In a robot's shoulder joint, this part takes the torque from the gear's thin steel cup to the output flange, and carries the inner ring of the joint's only output bearing. Datum: the bearing face on the flange's side.

- Bearing inner ring: bore 80, from 0 to 16.
- Cup: its Ø52 boss lies at 19, over a 0.2 mm friction shim. It has eight M8x25 screws on Ø40 and is centred by a Ø26 sleeve that reaches 2.8 mm in.
- Output flange: fits over a Ø80 spigot up to 1.5 mm high; eight M8 on Ø62, 9.7 mm of thread.
- Heads of the gear's fixed screws, Ø8.5 on Ø100, must pass this part during assembly.
- A Ø15 tube runs through the middle.
- Peak torque 459 N m, without play.
- 2,000 a year.

Everything here is round, so the hub is turned, from C45. Steel gives the M8 threads full strength in little depth: the flange's screws have only 9.7 mm.

The bearing seat is 0.01 mm under Ø80, so the ring slides on. A 3 mm collar behind it supports the inner ring, which the flange clamps from the other side. The collar is Ø87. The gear's screw heads reach in to Ø91.5, so they pass with 2.2 mm to spare.

Torque goes through the cup's face by friction. With 25 kN in each screw, 8 × 25 kN × 0.15 × 20 mm gives 600 N m against 459, before the shim's extra grip.

Both rings of M8 are tapped right through the 20.5 mm body. They are turned 22.5° to each other, which leaves over 6 mm of steel between holes. The Ø26 bore centres the cup's sleeve and clears the tube.

The part in CadQuery (millimetres):

```python
"""Large output hub."""

import cadquery as cq

FIT = 0.005
LEAD = 0.4  # lead-in chamfer
SPIGOT = 1.5

roller = (80, 120, 16)
hub_seat = 19
bore = 13
flange_screws = (31, 8, 8)  # circle radius, thread, count
boss_screws = (20, 8, 8)


def output_hub_outline():
    """Carries the roller bearing's inner ring from z = 0. The circular spline's screws pass its shoulder."""
    r, width = roller[0] / 2, roller[2]
    return (
        cq.Workplane("XZ")
        .moveTo(bore + 0.3, -SPIGOT)
        .lineTo(r - FIT - 0.5, -SPIGOT)
        .lineTo(r - FIT, -SPIGOT + 0.5)
        .lineTo(r - FIT, width)
        .lineTo(r + 3.5, width)
        .lineTo(r + 3.5, hub_seat - LEAD)
        .lineTo(r + 3.5 - LEAD, hub_seat)
        .lineTo(bore + 0.3, hub_seat)
        .lineTo(bore, hub_seat - 0.3)
        .lineTo(bore, -SPIGOT + 0.3)
        .close()
    )


hub = output_hub_outline().revolve(360, (0, 0), (0, 1))

# flange screws
r, m, count = flange_screws
hub = hub.faces(">Z").workplane(origin=(0, 0, hub_seat)).polarArray(r, 0, 360, count).hole(m)

# flexspline screws
br, bm, bcount = boss_screws
hub = hub.faces(">Z").workplane(origin=(0, 0, hub_seat)).polarArray(br, 180 / bcount, 360, bcount).hole(bm)

result = hub
```
